Hold down the battery of an indoor carrier robot, so that it stays put over door sills and a fitter can still lift it out. 300 are needed a year. Datum: the base plate's top under the battery's middle, x across, y toward the tail.

- Battery: 220 (x) x 160 (y) x 170, 6.5 kg, underside 1.5 up. It stands in a tray 35 high that reaches y ±82 and takes all side loads.
- Upward shock: 3 g, or 190 N.
- A foam pad, 140 (y) x 46 and 10 thick, goes on top of the battery and should be squeezed to 7.
- Four M5 studs stand on the base plate at x ±14, y ±99.5.
- Sunk handles begin at x ±36. Plugs on the rear face start at x -30 and x 58, and reach y 90.
- The way up is free only between y -113 and 110.

The battery's top is at 171.5 and the pad needs 7, so the strap's underside lies at 178.5. A bridge bent from 50 x 2 mm S235 flat strip does this with four bends and no welding. It is zinc plated.

It runs lengthwise, because the handles and plugs leave the middle free: 50 mm of width keeps 5 mm to the nearest plug. The legs stand 174 apart inside, 5 mm clear of the tray on each side. The feet end at y ±107, so the strap lifts straight out past the edge at 110.

At 190 N, spread over the pad's 140 mm, the top bends with 190 / 2 x (88 - 35) = 5,000 N mm. On a section modulus of 33 mm³ that is about 150 MPa, against a yield of 235. Each foot has two 5.5 mm holes, far enough from the bend for an M5 nut.

The part in build123d (millimetres):

```python
"""Battery strap. The origin is the brief's datum, but turned a quarter: X points to the tail (the brief's y), and Y to the brief's -x."""

from build123d import *

CLEAR = {3: 3.4, 4: 4.5, 5: 5.5, 6: 6.6, 8: 9}  # ISO 273 clearance holes
BATTERY = (220, 160, 170)
BOX_T = 1.5
STRAP_T, STRAP_W, STRAP_HALF, STRAP_FOOT, STRAP_SCREWS = 2, 50, 89, 107, (199, 28)  # it lies lengthwise, and lifts out clear of the harness
FOAM_SQUEEZED = 7
STRAP_H = BOX_T + BATTERY[2] + FOAM_SQUEEZED + STRAP_T
SIDES = (-1, 1)  # the signs of a rectangle's corners
DOWN = (Align.CENTER, Align.CENTER, Align.MAX)


def grid(span, at=(0, 0)):
    """The corners of a rectangle."""
    return [(at[0] + i * span[0] / 2, at[1] + j * span[1] / 2) for i in SIDES for j in SIDES]


def strip(points, t, plane=Plane.XY, radius=None):
    """Section of a bent sheet: one face runs through the points and the metal lies to their left. The inside radius is t, if not given."""
    spots = [Vector(p) for p in points]
    ways = [(b - a).normalized() for a, b in zip(spots, spots[1:])]
    lefts = [Vector(-w.Y, w.X) for w in (ways[0], *ways, ways[-1])]
    other = [p + (a + b) * (t / (1 + a.dot(b))) for p, a, b in zip(spots, lefts, lefts[1:])]
    turns_left = [a.cross(b).Z > 0 for a, b in zip(ways, ways[1:])]
    with BuildSketch(plane) as section:
        with BuildLine():
            FilletPolyline(*spots, radius=[(radius or t) + t * left for left in turns_left])
            FilletPolyline(*other, radius=[(radius or t) + t * (not left) for left in turns_left])
            Line(spots[0], other[0])
            Line(spots[-1], other[-1])
        make_face()
    return section.sketch


def bore(plane, points, d, depth):
    """Holes into the part in hand, from a plane and against its normal."""
    with Locations(plane), Locations(*points):
        Cylinder(d / 2, depth, align=DOWN, mode=Mode.SUBTRACT)


half = [(STRAP_FOOT, STRAP_T), (STRAP_HALF, STRAP_T), (STRAP_HALF, STRAP_H)]
with BuildPart() as strap:
    extrude(strip(half + [(-x, z) for x, z in half[::-1]], STRAP_T, Plane.XZ), amount=STRAP_W / 2, both=True)
    bore(Plane.XY.offset(STRAP_T), grid(STRAP_SCREWS), CLEAR[5], STRAP_T)

result = strap.part
```
